Where a row of 2.5 mm balls makes a half turn at the end of a guide carrier, this small part forms the inside of the bend. The balls' centres follow a 3.8 mm radius about a point on the carrier's end face, in a cap whose channel is 2.7 mm high at the balls, and at that point the carrier has a 1.6 mm hole 2.5 mm deep. It must stay put while the cap is fitted over it, guides greased balls at up to 175 mm/s indoors, and is needed 12,000 times a year, four to a drive.

Moulding the inner wall in one piece with the cap would close off the curved channel and trap its core. A separate half disc avoids that, and at 12,000 a year it is cheap to mould in acetal, which slides well on steel.

Its radius is 2.45 mm. With the ball path at 3.8 mm, that leaves 1.35 mm from ball centre to wall, or 0.1 mm of clearance. It is 2.5 mm wide, so it drops into the 2.7 mm channel without rubbing.

A peg 2 mm long, 0.08 mm thicker than its hole, holds it by a press fit. The cap's channel clears the half disc all round, so the peg must go on holding it once the cap is on; balls that bear on its rim press it toward the carrier. The peg's end has a 0.3 mm chamfer to start it, and stops 0.5 mm short of the bottom.

CAD program (build123d, mm):

```python
"""Turn guide. The inner wall of the turn; its peg is pressed into the carrier."""

from build123d import *

TRACK_D = 2.7
TURN_R = 3.8
GUIDE_HOLE_D, GUIDE_GRIP, GUIDE_PEG_L, GUIDE_PLAY = 1.6, 0.08, 2, 0.2
HANG = (Align.CENTER, Align.CENTER, Align.MAX)


def upward(x, y, z):
    """A plane across the piece's y whose normal points along +y."""
    return Plane(origin=(x, y, z), x_dir=(1, 0, 0), z_dir=(0, 1, 0))


with BuildPart() as guide:
    with Locations(upward(0, 0, 0)):
        Cylinder(TURN_R - TRACK_D / 2, TRACK_D - GUIDE_PLAY)
    split(bisect_by=Plane.XY)
    Cylinder((GUIDE_HOLE_D + GUIDE_GRIP) / 2, GUIDE_PEG_L, align=HANG)
    chamfer(guide.edges().sort_by(Axis.Z)[0], 0.3)

result = guide.part
```
